A hand-held mouse steers a bonding machine. On its right side a finger key lowers the tool by hand: it turns a sprung potentiometer. Design this key. Positions are from the potentiometer's axis, which points out to the right.

- Shaft: 4 mm in diameter, with a flat on its upper side, 1.2 mm from the axis. The flat starts 3 mm from the recess's back wall and ends with the shaft at 11 mm.
- A nut, 2 mm thick, lies on the back wall. The potentiometer's fixed bush stands 0.5 mm out of it.
- Recess: front wall at 13 mm, rear wall at 9 mm, floor 7 mm below. The mouse's side is about 5 mm out from the back wall.
- Movement: the front end goes down by 25° and springs back.
- A finger may press with 10 N, 11 mm in front of the axis.
- It must be found by touch, without looking.
- 200 a year.

The key has to fill its recess well enough to be found by a finger, yet turn by 25° without touching. I print it in black PA12, since 200 a year don't pay for a mould.

It is 19 mm long, 16 mm high and 13 mm thick. It starts 1 mm clear of the nut and 0.5 mm clear of the bush, and stands about 11 mm out of the mouse's side. The outer edges are rounded with 1.5 mm for the finger.

- The longer end points forward, 11 mm from the axis. Its lower corner is rounded with 2 mm and, fully pressed, stays 1 mm above the floor.
- The lower rear corner is rounded with 2 mm. Left sharp, it would swing out to 9.4 mm and hit the wall at 9 mm; rounded, it reaches 8.6 mm.

The bore is 4.2 mm with a flat 1.4 mm from the axis, and the key is glued onto the 4 mm shaft without a screw. A 3.95 mm bore, to be pressed on, wouldn't be sure: a printed bore comes out up to about 0.2 mm over or under its size, so the key might come off or not go on. At 4.2 mm even the tightest bore, about 4.0 mm, just goes on. A drop of epoxy on the shaft's flat fills the 0.2 mm there. I put it near the shaft's end, so that none is pushed back onto the bush. Until the epoxy has set, the key's top must be held level with the shaft at rest: the loose flat lets it turn by about 8° either way, and by about 12° if the shaft lies at the bottom of the bore. Nose down, 8° would take up nearly all of the 1 mm above the floor, and 12° more than that. The potentiometer's nut lies behind the glued key, so a new potentiometer takes a new key too. The bore is 8 mm deep and closed outside. A finger's 10 N × 11 mm = 110 N mm goes through the epoxy on half of the flat, 1.6 x 8 mm, at about 8 MPa on average.

The part in CadQuery (millimetres):

```python
"""Side key. The manual height lever.

The potentiometer's axis is the x axis, and x = 0 lies 3 mm behind the recess's back wall; y points to the rear, z up.
"""

import cadquery as cq

# The lever's profile: corners (y, z, radius)
corners = [(-11, -2, 2), (8, -5, 2), (8, 11, 4), (-8, 11, 5)]

key = (
    cq.Workplane("YZ", origin=(6, 0, 0))
    .polyline([c[:2] for c in corners])
    .close()
    .extrude(13)
)
for y, z, r in corners:
    key = key.edges(cq.selectors.NearestToPointSelector((12.5, y, z))).fillet(r)
key = key.faces(">X").edges().fillet(1.5)

# The shaft's bore, with its flat: both 0.2 mm loose, for epoxy
key = key.cut(cq.Workplane("YZ", origin=(6, 0, 0)).circle(4.2 / 2).extrude(8))
key = key.union(cq.Workplane("XY", origin=(6, -2, 1.4)).box(8, 4, 0.8, centered=False))

result = key
```
